Wires run through the hollow motor shaft of a robot joint, and must not touch it: the shaft turns at up to 2,930 rpm, the wires with the slow output. The lining we need is held only at the output end, in an 11.8 mm bore that is 13.5 mm long. Counted from the inner end of that bore, the shaft's 13 mm bore ends 91.5 mm away and the last circuit board lies about 112 mm away; on the other side, a small board ends at 14.7 mm. A shaft seal for 12 mm, which turns with the motor, runs on the outside about 20 to 23 mm from the bore's inner end and keeps grease in. A wire bush at the output end needs a 10 mm bore. There is no load beyond the drag of the wires and the seal. Two joints per robot use it, so 200 a year.

A 12 × 1 mm drawn tube in 6061 already has the 10 mm bore and the seal's diameter, so little is left to machine: cut it to 122.4 mm, which ends 4 mm short of the last board, face it and turn one end. It leaves 0.5 mm all round in the shaft.

The tube hangs from one end, so its seat decides whether it stays clear. That end is turned down to 11.78 mm, 0.02 mm smaller than the bore, and bonded. A short cone behind the seat meets the mouth of the bore, which stops the tube at the right depth and centres it. Even if it tilted by its full play, it would move 0.02 × 91.5 / 13.5 = 0.14 mm at the shaft's end, well inside the 0.5 mm.

The seal's lip runs on bare aluminium, so wear there is to be tested. The rear mouth is chamfered inside for the wires.

The part in build123d (millimetres):

```python
"""Cable tube 85. Turns with the output, and keeps the wires off the fast shaft.

z runs toward the output. The bore that holds the tube is in the joint's torque sensor; its inner end lies at z = 29.5.
"""

from typing import NamedTuple
from build123d import *

class Bolts(NamedTuple):
    """A circle of screws or pins: its radius, their diameter, their angles and their length."""

    radius: float
    d: float
    angles: tuple
    length: float = 0


def around(count, first=0):
    return tuple((first + 360 * k / count) % 360 for k in range(count))


LEAD_IN = 0.3
PIN_D = 3


class Drive(NamedTuple):
    gear: int  # strain wave gear size
    spline_r: float
    spline_z: tuple
    spline_bolts: Bolts
    spline_pins: Bolts | None
    cup_r: float
    cup_face: float
    boss: tuple  # the flexspline's boss: radius, bore radius, thickness
    cup_bolts: Bolts
    cup_pins: Bolts | None
    cam_press: float  # the wave generator's interference, on the radius
    motor: int
    stator_r: float
    stator_z: tuple
    stack_z: tuple  # the laminations
    gap_r: float
    hub_r: float
    floor: float  # the motor housing's rear wall, inside and outside
    back: float
    flange_bolts: Bolts
    lead_holes: Bolts  # for the phases, and for the Hall sensors and the winding's thermistor
    brake: tuple  # radius, length
    brake_bolts: Bolts
    bearing: tuple  # bore radius, outer radius, width
    plate_t: float
    tube_r: float
    tube_seal: tuple  # outer radius, width
    bundle_r: float  # the bore of its grommets
    encoder_r: float
    sensor_z: tuple  # the spokes
    window_r: tuple
    spoke_w: float


LARGE = Drive(
    gear=25, spline_r=42.5, spline_z=(-2, 8), spline_bolts=Bolts(37.5, 4, around(12), 18), spline_pins=Bolts(37.5, PIN_D, around(4, 15)), cup_r=30.7, cup_face=32,
    boss=(20, 10, 3), cup_bolts=Bolts(15, 6, around(8, 22.5), 12), cup_pins=Bolts(16.5, PIN_D, around(4, 45)), cam_press=0.02,
    motor=85, stator_r=42.5, stator_z=(-35.4, -9), stack_z=(-29, -15.5), gap_r=30.5, hub_r=26, floor=-36, back=-40,
    flange_bolts=Bolts(48.5, 3, around(5, 45), 8), lead_holes=Bolts(38, 5, (70, 90)), brake=(34.5, 18), brake_bolts=Bolts(31, 3, around(3), 25),
    bearing=(8.5, 13, 5), plate_t=2, tube_r=6, tube_seal=(8, 3), bundle_r=2.5, encoder_r=12, sensor_z=(38, 43), window_r=(21, 38), spoke_w=10,
)
SMALL = Drive(
    gear=17, spline_r=30, spline_z=(-20.7, -15.7), spline_bolts=Bolts(27, 3, around(8, 22.5), 10), spline_pins=None, cup_r=21.2, cup_face=-8.2,
    boss=(13.5, 5.5, 3), cup_bolts=Bolts(9.75, 4, around(8, 22.5), 8), cup_pins=None, cam_press=0.015,
    motor=50, stator_r=25, stator_z=(-39.1, -22.7), stack_z=(-35, -26.5), gap_r=17.5, hub_r=15, floor=-39.5, back=-42,
    flange_bolts=Bolts(37.2, 2.5, around(12, 255), 10), lead_holes=Bolts(21, 4, (90, 72)), brake=(16, 12), brake_bolts=Bolts(13.7, 2, around(3, 30), 12),
    bearing=(6, 9, 4), plate_t=1.5, tube_r=4, tube_seal=(5.5, 2.5), bundle_r=2, encoder_r=7.5, sensor_z=(-6.3, -2.4), window_r=(13.5, 19.5), spoke_w=5,
)
ENCODER_H = 4
TUBE_WALL = 1
TUBE_STEP, TUBE_BOND = 0.1, 0.01  # a cable tube's seat is turned down to a close fit, and the cone behind it stops and centres it in the sensor
GUARD_GAP = 0.8  # from a wrist's encoder ring to the flange of the bush that covers it
SKIRT_Z = -10.3
BOARD_T = 1.6
CARRIER_T = 4
SPACERS = (3, 7, 7)
BOARD_Z = tuple(CARRIER_T + sum(SPACERS[: k + 1]) + k * BOARD_T for k in range(3))  # inverter, controller, supply
AMPLIFIER_T = 1
FOIL_T = 0.2


def section(*corners):
    """The half section of a round piece, from corners (r, z) or (r, z, chamfer)."""
    points = []
    for k, (r, z, *chamfer) in enumerate(corners):
        here, beside = Vector(r, z), (corners[k - 1], corners[(k + 1) % len(corners)])
        points += [here + (Vector(*other[:2]) - here).normalized() * chamfer[0] for other in beside] if chamfer else [here]
    with BuildSketch(Plane.XZ) as sketch:
        with BuildLine():
            Polyline(*points, close=True)
        make_face()
    return sketch.sketch


def brake_back(drive):
    return drive.back - drive.brake[1]


def spigot_end(drive):
    return SKIRT_Z if drive is SMALL else drive.cup_face - 2.5


def tube_ends(drive):
    rear = brake_back(drive) - (ENCODER_H + GUARD_GAP if drive is SMALL else BOARD_Z[2] - 4)
    return rear, drive.sensor_z[1] + FOIL_T + AMPLIFIER_T


drive = LARGE

(rear, front), r, seat = tube_ends(drive), drive.tube_r, spigot_end(drive)
seat_r = r - TUBE_STEP - TUBE_BOND
with BuildPart() as tube:
    revolve(section((r - TUBE_WALL, rear, 0.5), (r, rear, LEAD_IN), (r, seat - 0.5), (seat_r, seat), (seat_r, front, LEAD_IN), (r - TUBE_WALL, front)))

result = tube.part
```
